At each end of a robot's upper arm, a tube of 86 mm outside and 79 mm bore must join a joint housing and come off it again with hand tools. From the housing's port face, the port is a recess of 109 × 6 mm with twelve M4 threads on a 98 mm circle; a radial M4 screw, 3 mm below the face, fixes the angle. The tube ends 4 mm above the face. At 16 mm a 4 mm dowel from outside clocks the tube, and two M3 screws opposite each other hold a cover. Clockwise from the dowel, seen from the tube, the port's threads follow every 30° from 15°, the M3 screws stand at 90° and 270°, and the radial screw at 96°. Wires with loose spare turns pass through the middle. The joint can load the connection with 204 N m, in bending or torsion. 200 pieces a year, indoors.

Twelve threads already wait in the port, so the part becomes a flange with a plug: the flange unscrews and the plug stays bonded in the tube. Both are round with a large hole, so it is turned from hollow 6061 bar, which saves drilling out a 68 mm core.

The flange is 108.9 mm across and 10 mm thick, 6 mm of it in the recess. Its screw heads stand 2.5 mm outside the tube, where a key reaches them.

The plug is 78.9 × 25 mm and leaves 0.05 mm all round for adhesive. 204 N m in torsion shears about 6,200 mm² of bond at 0.8 MPa. In bending, its 5.45 mm wall sees 204,000 × 39.45 / 853,000 = 9 MPa. The dowel hole, reamed to 3.98 mm, and the M3 threads go through this wall.

The model, in CadQuery:

```python
"""Upper arm end. z from the port's face."""

import math
import cadquery as cq

PITCH = {2: 0.4, 2.5: 0.45, 3: 0.5, 4: 0.7, 5: 0.8, 6: 1, 8: 1.25, 10: 1.5, 12: 1.75, 16: 2}  # ISO coarse threads
CLEAR = {2: 2.4, 2.5: 2.9, 3: 3.4, 4: 4.5, 5: 5.5, 6: 6.6, 8: 9}  # ISO 273 clearance holes
LEAD_IN = 0.5  # chamfer of bores and spigots
COUPLING_PLAY = 0.1  # of a spigot in a milled recess
PIN_FIT = 0.02  # interference of a pin in a reamed hole
BOND = 0.1  # play of a bonded seat

SPIGOT_D, SPIGOT_H, COUPLE_PCD, COUPLE_N, SCREW, INDEX = 109, 6, 98, 12, 4, 96  # coupling
UPPER_D = 86
UPPER_SEAT = 79
END_FLANGE = 4
END_PLUG = 25
END_BORE = 68
CONE_SCREW_Z = 16


def radial(radius, angle, z):
    """A place on a round wall, its z pointing outward."""
    x, y = math.cos(math.radians(angle)), math.sin(math.radians(angle))
    return cq.Workplane(cq.Plane(origin=(radius * x, radius * y, z), xDir=(0, 0, -1), normal=(x, y, 0)))


def drilled(place, d, depth):
    """Holes run along -z of their places, as the screws in them do."""
    return place.circle(d / 2).extrude(-depth)


def tapped(place, d, depth):
    """Blind threads, with the tap drill two pitches deeper."""
    tap_drill = round(d - PITCH[d], 2 if d < 3 else 1)
    return drilled(place, d, depth).union(drilled(place, tap_drill, depth + 2 * PITCH[d]))


spigot, plug = SPIGOT_D - COUPLING_PLAY, UPPER_SEAT - BOND

end = (
    cq.Workplane("XY", origin=(0, 0, -SPIGOT_H))
    .circle(spigot / 2)
    .extrude(SPIGOT_H + END_FLANGE)
    .faces("<Z")
    .edges()
    .chamfer(LEAD_IN)
    .faces(">Z")
    .workplane()
    .circle(plug / 2)
    .extrude(END_PLUG)
    .faces(">Z")
    .edges()
    .chamfer(1)
    .faces(">Z")
    .workplane()
    .hole(END_BORE)
    .faces("<Z or >Z")
    .edges(cq.selectors.RadiusNthSelector(0))
    .chamfer(1)
)

# In the floor of a port, from the port's face.
coupling_screws = (
    cq.Workplane("XY", origin=(0, 0, -SPIGOT_H))
    .polarArray(COUPLE_PCD / 2, 180 / COUPLE_N, 360, COUPLE_N)
    .circle(CLEAR[4] / 2)
    .extrude(SPIGOT_H + END_FLANGE)
)
end = end.cut(coupling_screws)

for angle in (90, 270):
    end = end.cut(drilled(radial(UPPER_D / 2, angle, CONE_SCREW_Z), 3, 12))

# The dowel that clocks the tube to an end, under the cover.
end = end.cut(drilled(radial(UPPER_D / 2, 0, CONE_SCREW_Z), 4 - PIN_FIT, 12))

# On the spigot that lies in a port, from the port's face.
end = end.cut(tapped(radial(SPIGOT_D / 2, -INDEX, -SPIGOT_H / 2), SCREW, SCREW + 2))

result = end
```
